A stacker's mast must come off its travelling carriage for repair and go back square. This part joins the two; 100 a year are needed.

Datum: the middle of the carriage's top face; x along the travel, y to the rear.

- Carriage: 60 mm long in x. M4 threads at (±23, ±16.5), 9.5 mm deep; two 4 mm dowels stand up 6 mm at (-23, -38) and (23, 38).
- Mast foot: a plate 32 mm in x and 104 mm in y, resting 15 mm up, with M4 threads in its underside at (±10, ±33), 11.5 mm deep.
- Cable arm: on a rear face at y = 52, two M4 screws at x = ±14, 8 mm up.
- Connector: on a left face at x = -30, two M3 screws at y = ±4.5, 13.5 mm up.
- Worst load: 66 N in x, 480 mm up.
- The mast must be released from above.

The two screw patterns can't reach each other directly, so a plate goes between them: milled 6061, 60 x 104 and 17 thick.

The mast's foot stands in a channel 32.1 wide and 2 deep across the top, which keeps it square to the travel. Its four screws come from below, with their heads sunk 5, and are fitted before the mast goes on the machine.

The four carriage screws stand at x = ±23, outside the channel. A key reaches them from above with the mast in place, so these four release it. The dowels slip into 4.02 holes, 7 deep, and bring it back to the same spot.

The load gives 66 x 480 = 32 N m. The foot tips about its edge, 26 from the far pair of M4 screws, so each pulls about 610 N, which an M4 bears. Arm and connector have blind threads in the rear and left faces.

CAD program (build123d, mm):

```python
"""Saddle."""

import math
from collections import namedtuple
from build123d import *

X, Y, Z = Vector(1, 0, 0), Vector(0, 1, 0), Vector(0, 0, 1)
BOTH = (-1, 1)
PITCH = {2: 0.4, 3: 0.5, 4: 0.7, 5: 0.8, 8: 1.25, 16: 1.5}
CORE = {2: 1.6, 3: 2.5, 4: 3.3, 5: 4.2, 8: 6.8, 16: 14.5}
CLEARANCE = {3: 3.4, 4: 4.5, 5: 5.5, 8: 9}
COUNTERBORE = {3: 6.5, 4: 8, 5: 9.5, 8: 15}
COUNTERSINK = 2.24  # ISO 10642, times the thread
DOWEL_D, DOWEL_L, DOWEL_Y, DOWEL_FIT = 4, 12, 38, 0.02
PLATE_W = 104
PLATE_H = 32
TIE_Y, TIE_Z = 33, 10  # four M4 that hold the saddle to the mast's foot: their y and x
TRAVEL_CARRIAGE_L = 60
SADDLE_H, SADDLE_CHANNEL, SADDLE_BOLT_X, SADDLE_BOLT_Y = 17, 2, 23, 16.5
PLUG_HOLE_X = 4.5
MAST_PLUG_Z = 13.5
ARM_BOLT_X = 14
ARM_BOLT_Z = 8
Bore = namedtuple("Bore", "at way d depth through thread thread_depth seat seat_depth sink fit ream ream_depth", defaults=(True, 0, 0, 0, 0, 0, False, 0, 0))


def clearance(m, at, way, depth, counterbore=0, sunk=False):
    """A through hole for a screw; at is its mouth on the side of the head."""
    return Bore(Vector(at), way, CLEARANCE[m], depth, seat=COUNTERBORE[m] if counterbore else 0, seat_depth=counterbore, sink=COUNTERSINK * m if sunk else 0)


def tapped(m, at, way, length, through=False):
    return Bore(Vector(at), way, CORE[m], length if through else length + 2 * PITCH[m], through, m, length)


def pin_hole(d, fit, at, way, length):
    """A blind hole for a dowel of diameter d, reamed to d + fit."""
    return Bore(Vector(at), way, d - 0.2, length + 1, False, sink=d + 0.6, ream=d + fit, ream_depth=length)


def hole_section(hole):
    """(radius, depth) from the mouth down: countersink; counterbore, thread or reamed length; the hole; and the drill's point under a blind thread or dowel."""
    r, wide, deep = hole.d / 2, (hole.thread or hole.seat or hole.ream) / 2, hole.thread_depth or hole.seat_depth or hole.ream_depth
    if wide and deep >= hole.depth:
        r, wide = wide, 0
    top, point = wide or r, 0.3 * hole.d if (hole.thread or hole.ream) and not hole.through else 0
    mouth = [(hole.sink / 2, 0), (top, hole.sink / 2 - top)] if hole.sink else [(top, 0)]
    return [(0, 0), *mouth, *([(wide, deep), (r, deep)] if wide else []), (r, hole.depth), (0, hole.depth + point)]


def cut_holes(holes):
    add([Plane(hole.at, z_dir=hole.way) * Solid.revolve(outline_face(hole_section(hole), Plane.XZ), 360, Axis.Z) for hole in holes], mode=Mode.SUBTRACT)


def corners(outline):
    """For each (x, y) or (x, y, radius) of a closed outline: where its arc starts, its middle, its end, and the radius (negative if it turns right)."""
    points = [Vector(p[0], p[1]) for p in outline]
    for before, here, after, given in zip(points[-1:] + points, points, points[1:] + points[:1], outline):
        r = given[2] if len(given) > 2 else 0
        if not r:
            yield here, here, here, 0
            continue
        back, on = (before - here).normalized(), (after - here).normalized()
        half = math.acos(back.dot(on)) / 2
        middle = here + (back + on).normalized() * (r / math.sin(half) - r)
        yield here + back * (r / math.tan(half)), middle, here + on * (r / math.tan(half)), math.copysign(r, on.cross(back).Z)


def outline_face(outline, plane=Plane.XY, holes=()):
    def wire(points):
        arcs, edges = list(corners(points)), []
        for (start, middle, end, r), following in zip(arcs, arcs[1:] + arcs[:1]):
            if r:
                edges.append(Edge.make_three_point_arc(start, middle, end))
            if (following[0] - end).length > 1e-6:
                edges.append(Edge.make_line(end, following[0]))
        return Wire(edges)

    return plane * Face(wire(outline), [wire(hole) for hole in holes])


def prism(outline, length, plane=Plane.XY, mode=Mode.ADD, holes=()):
    """Extrudes an outline along its plane's normal."""
    extrude(outline_face(outline, plane, holes), length, dir=plane.z_dir, mode=mode)


def oblong(x0, x1, y0, y1, r=0):
    return [(x0, y0, r), (x1, y0, r), (x1, y1, r), (x0, y1, r)]


TIE_SPOTS = [(i * TIE_Y, j * TIE_Z) for i in BOTH for j in BOTH]
SADDLE_DOWEL_SPOTS = [(side * SADDLE_BOLT_X, side * DOWEL_Y) for side in BOTH]
CHANNEL_W = PLATE_H + 0.1
SADDLE_OUTLINE = oblong(-TRAVEL_CARRIAGE_L / 2, TRAVEL_CARRIAGE_L / 2, -PLATE_W / 2, PLATE_W / 2, 2)
SADDLE_CHANNEL_OUTLINE = oblong(-CHANNEL_W / 2, CHANNEL_W / 2, -PLATE_W / 2, PLATE_W / 2)
SADDLE_BOLTS = [clearance(4, (i * SADDLE_BOLT_X, j * SADDLE_BOLT_Y, SADDLE_H), -Z, SADDLE_H, 5) for i in BOTH for j in BOTH]
MAST_BOLTS = [clearance(4, (x, y, 0), Z, SADDLE_H - SADDLE_CHANNEL, 5) for y, x in TIE_SPOTS]
SADDLE_HOLES = [
    *SADDLE_BOLTS, *MAST_BOLTS,
    *(pin_hole(DOWEL_D, DOWEL_FIT, (x, y, 0), Z, DOWEL_L / 2 + 1) for x, y in SADDLE_DOWEL_SPOTS),
    *(tapped(4, (side * ARM_BOLT_X, PLATE_W / 2, ARM_BOLT_Z), -Y, 8.5) for side in BOTH),
    *(tapped(3, (-TRAVEL_CARRIAGE_L / 2, side * PLUG_HOLE_X, MAST_PLUG_Z), X, 5.6) for side in BOTH),
]

with BuildPart() as saddle:
    prism(SADDLE_OUTLINE, SADDLE_H)
    prism(SADDLE_CHANNEL_OUTLINE, SADDLE_CHANNEL, Plane.XY.offset(SADDLE_H - SADDLE_CHANNEL), Mode.SUBTRACT)
    cut_holes(SADDLE_HOLES)

result = saddle.part
```
